- One of two side walls of a welded column. It carries half of 40 kg, centred about 310 mm from the back. x runs from the column's back, z from the bench.
- Welded neighbours: back plate x 0 to 5; deck z 88 to 93, to x 350; front beam from x 350, z 58 to 93; foot bars under z 39, at x 45 and 337; robot plate z 672 to 684, x 235 to 417; ties under z 729, at x 40 and 255; nose lapping inside from x 514.
- A conveyor crosses from x 165 on, between z 93 and 185. Ahead of x 200, between z 185 and 630, the robot needs the space.
- Inside it carries M4 standoffs at (42 and 98; 370 and 523), (42 and 138; 175, 214 and 330), a valve block on M4 at (48 and 92; 445), an earth screw M4 on bare metal at (30; 552) and cable clips on M5 at (117; 260 and 400).
- Indoors; 120 a year.

The wall has to reach over a conveyor, so it is a C cut from one sheet, with no joint at the waist where bending is greatest. I use 5 mm S235, laser-cut, because it welds well and the outline costs no tooling.

The throat edge stands at x 164, just behind the conveyor, and the waist narrows to 157. Half of 40 kg, acting 230 mm ahead of the waist's middle, gives 45 N m. The section modulus is 5 x 157² / 6 = 20,500 mm³, so the stress is 2.2 MPa; the depth is there for stiffness. A 50 mm radius leads the waist into the cantilever.

At 5 mm the sheet holds M4 and M5 threads directly: thirteen M4 and two M5. That saves welded nuts and leaves the outer face free of screw heads. The wall is coated after welding, with the threads plugged and a spot 12 mm across masked on the inner face round the earth screw: paint there would insulate the earth lug.

CAD program (CadQuery, mm):

```python
"""Far side, drawn flat: x runs from the column's back, y is the height above the bench, and z runs inward from the outer face."""

import cadquery as cq

SIDE_T = 5
SILL_Z = 39
DECK_Z = 93
TOP_Z = 729
TOE_X = 350
THROAT_X = 164
WAIST_X = 157
TIP_X = 532
MOUNT_Z = 672
MOUNT_T = 12
SIDE_OUTLINE = [(0, SILL_Z), (TOE_X, SILL_Z), (TOE_X, DECK_Z), (THROAT_X, DECK_Z, 3), (THROAT_X, 190), (WAIST_X, 324), (WAIST_X, 460), (187, 633, 50),
                (360, 674, 10), (360, MOUNT_Z + MOUNT_T), (TIP_X, MOUNT_Z + MOUNT_T), (TIP_X, TOP_Z), (0, TOP_Z)]
VALVE_POSTS = [(42, 370), (98, 370), (42, 523), (98, 523)]
DUCT_X, P_CLIP_Z = 129, (260, 400)  # the belt motor's cable rises here
P_CLIP_HX = 12
DUCT_POSTS, SKIRT_POSTS = [(x, z) for x in (42, 138) for z in (214, 330)], [(42, 175), (138, 175)]
COLUMN_EARTH = (30, 552)
EJECTOR_AT = (70, 445)
EJECTOR_PITCH = 44


def plate(corners, thickness):
    """A polygonal plate; a third number rounds that corner."""
    body = cq.Workplane("XY").polyline([c[:2] for c in corners]).close().extrude(thickness)
    for x, y, radius in [c for c in corners if len(c) == 3]:
        body = body.edges(cq.selectors.NearestToPointSelector((x, y, thickness / 2))).fillet(radius)
    return body


EJECTOR_SCREWS = [(EJECTOR_AT[0] + s * EJECTOR_PITCH / 2, EJECTOR_AT[1]) for s in (-1, 1)]
P_CLIP_SCREWS = [(DUCT_X - P_CLIP_HX, z) for z in P_CLIP_Z]

side = (
    plate(SIDE_OUTLINE, SIDE_T)
    .faces(">Z").workplane(origin=(0, 0, SIDE_T))
    .pushPoints(VALVE_POSTS + DUCT_POSTS + SKIRT_POSTS + EJECTOR_SCREWS + [COLUMN_EARTH]).hole(4)
    .faces(">Z").workplane(origin=(0, 0, SIDE_T))
    .pushPoints(P_CLIP_SCREWS).hole(5)
)

result = side
```
